- Upper half of a folding rotor's hub: keeps two blades on their pins and comes off when an owner changes a blade.
- Datum: rotor axis, and the top of the lower hub's centre boss, on which this part rests.
- Two 2 mm acetal pins, 6.4 mm either side of the axis, rise from the lower hub's plate, 1.9 mm below that level, and stand 0.8 mm above that level.
- Blade roots are 7 mm round and lie just below it; they must swing freely.
- Screw: 1.4 × 4 mm, head 2.7 mm across and 1.16 mm high, on the axis.
- Each blade pulls outward with about 8 N at 8,000 rpm.
- When the aircraft is folded, another arm passes 2.5 mm above the datum.
- 800,000 a year.

With 2.5 mm of headroom I make the cap 2 mm thick and sink the screw's head in a recess 1.2 mm deep, so nothing stands up to catch the passing arm. That leaves 0.8 mm under the head.

The outline is an oblong of 20.4 × 8 mm, which covers both blade roots. Two blind holes, 2.1 mm wide and 0.9 mm deep, take the pins' ends. They leave 0.05 mm of play round each pin, so I don't count on the cap to share the 8 N. Each pin bears it alone, 0.95 mm above its foot: 7.6 N mm, or about 10 MPa in a 2 mm pin, which acetal stands easily. The holes also key the cap, so the screw only clamps and carries no torque.

The shape is the same on both sides of the axis, which keeps the rotor balanced. ABS is stiff enough and moulds in a plain two-part tool, parted at the underside. The top edge has a 0.8 mm bevel, and shallow lines cross the face.

The part in build123d (millimetres):

```python
"""Hub cap. The hub's two pins key it, so its screw carries no torque."""

import math
from build123d import *

CLEAR_D = 1.7
SINK_D = 3.0
HUB_L = 20.4
HUB_W = 8
PIN_AT = 6.4
PIN_D = 2
CAP_H = 2


def neighbours(corners):
    """Each corner with its radius and the directions toward the corners before and after it."""
    points = [Vector(*c[:2]) for c in corners]
    return [(p, c[2] if len(c) > 2 else 0, (points[k - 1] - p).normalized(), (points[(k + 1) % len(points)] - p).normalized()) for k, (p, c) in enumerate(zip(points, corners))]


def winding(corners):
    return 1 if sum(a[0] * b[1] - a[1] * b[0] for a, b in zip(corners, [*corners[1:], corners[0]])) > 0 else -1


def outline(corners, z=0):
    """A level face through corners (x, y) or (x, y, radius)."""
    turns = []
    for p, radius, back, on in neighbours(corners[::winding(corners)]):
        p, half = p + (0, 0, z), math.acos(back.dot(on)) / 2
        run = radius / math.tan(half)
        turns.append((p + back * run, p + (back + on).normalized() * (radius / math.sin(half) - radius), p + on * run, radius))
    edges = []
    for (a, middle, b, radius), following in zip(turns, [*turns[1:], turns[0]]):
        edges += ([Edge.make_three_point_arc(a, middle, b)] if radius else []) + [Edge.make_line(b, following[0])]
    return Face(Wire(edges))


def boss(at, d, z0, z1, draft=0, mode=Mode.ADD):
    """A round boss or hole that is d across at z0 and narrows toward z1."""
    plane, h = Plane((*at, z0), x_dir=(0.6, 0.8, 0), z_dir=(0, 0, z1 - z0)), abs(z1 - z0)
    add(Solid.make_cone(d / 2, d / 2 - h * math.tan(math.radians(draft)), h, plane) if draft else Solid.make_cylinder(d / 2, h, plane), mode=mode)


def hole(at, d, z0, z1, lead_in=0):
    """A cored hole from z0 to z1, with a chamfer at its mouth."""
    boss(at, d, z0, z1, mode=Mode.SUBTRACT)
    if lead_in:
        boss(at, d + 2 * lead_in, z0, z0 + math.copysign(1.2 * lead_in, z1 - z0), 45, Mode.SUBTRACT)


def across(profile, half, mode=Mode.ADD, plane=Plane.YZ):
    """A side profile, extruded to both sides."""
    add(Solid.extrude(plane.offset(-half) * outline(profile), plane.z_dir * 2 * half), mode=mode)


with BuildPart() as cap:
    with BuildSketch():
        SlotOverall(HUB_L, HUB_W)
    extrude(amount=CAP_H)
    chamfer(cap.edges().group_by(Axis.Z)[-1], 0.8)
    groove = lambda at: [(at - 0.45, CAP_H + 0.1), (at, CAP_H - 0.15), (at + 0.45, CAP_H + 0.1)]
    for x in (-PIN_AT, PIN_AT):
        across(groove(x), HUB_W, Mode.SUBTRACT, Plane.XZ)
        hole((x, 0), PIN_D + 0.1, 0, 0.9)
    across(groove(0), HUB_L, Mode.SUBTRACT)
    hole((0, 0), SINK_D + 0.2, CAP_H, CAP_H - 1.2)
    hole((0, 0), CLEAR_D, 0, CAP_H)

result = cap.part
```
